- One of four links by which a mower's cutting deck hangs from its lifting cranks.
- From the upper pin as datum, the lower pin is 137 mm below and 15 mm forward with the deck at a cut of 138 mm.
- At each pin an M10 bolt clamps the link to the end of a 16 mm bush, which turns in the 5 mm plate of the crank or of the deck's lug, with 0.5 mm of play a side. The lock nut is 16 mm across flats. Both pins lie on the same side of the link.
- It swings about 48 degrees against the crank.
- Load: 243 N of deck weight. When the deck's rim hits a stump, the front links see 1.1 kN of pull and the rear ones 0.6 kN of push.
- Grass, dust and rain; 1,200 a year.

The link must take push as well as pull, which rules out a chain or cable. A flat bar does it: 5 mm S235, laser cut, with the holes 137.8 mm apart.

Beside a hole (26 − 10.5) × 5 = 77.5 mm² is left, so 1.1 kN gives 14 MPa. It also acts 5.5 mm off the bar's middle and bends it with 6 N m, which adds 94 MPa; S235 bears both. The bar would buckle only at nearly 30 kN. The 26 mm width comes from the joints: it covers the bush's end and the whole lock nut, with nearly 8 mm of metal beside each hole.

The holes are 10.5 mm for the M10 bolts. They needn't be bearings, because the bolts clamp the hanger to the bushes and all the turning happens there. The ends are round about the pins, so nothing sticks out as it swings. The edges are tumbled before powder coating.

The model, in CadQuery:

```python
"""Hanger."""

from math import atan2, degrees, hypot
import cadquery as cq

CRANK_T = 5
LINK_HOLE = 10.5
HANGER_DROP, HANGER_W = (-15, -137), 26

result = (
    cq.Workplane("YZ")
    .pushPoints([(HANGER_DROP[0] / 2, HANGER_DROP[1] / 2)])
    .slot2D(hypot(*HANGER_DROP) + HANGER_W, HANGER_W, degrees(atan2(HANGER_DROP[1], HANGER_DROP[0])))
    .pushPoints([(0, 0), HANGER_DROP])
    .circle(LINK_HOLE / 2)
    .extrude(CRANK_T / 2, both=True)
)
```
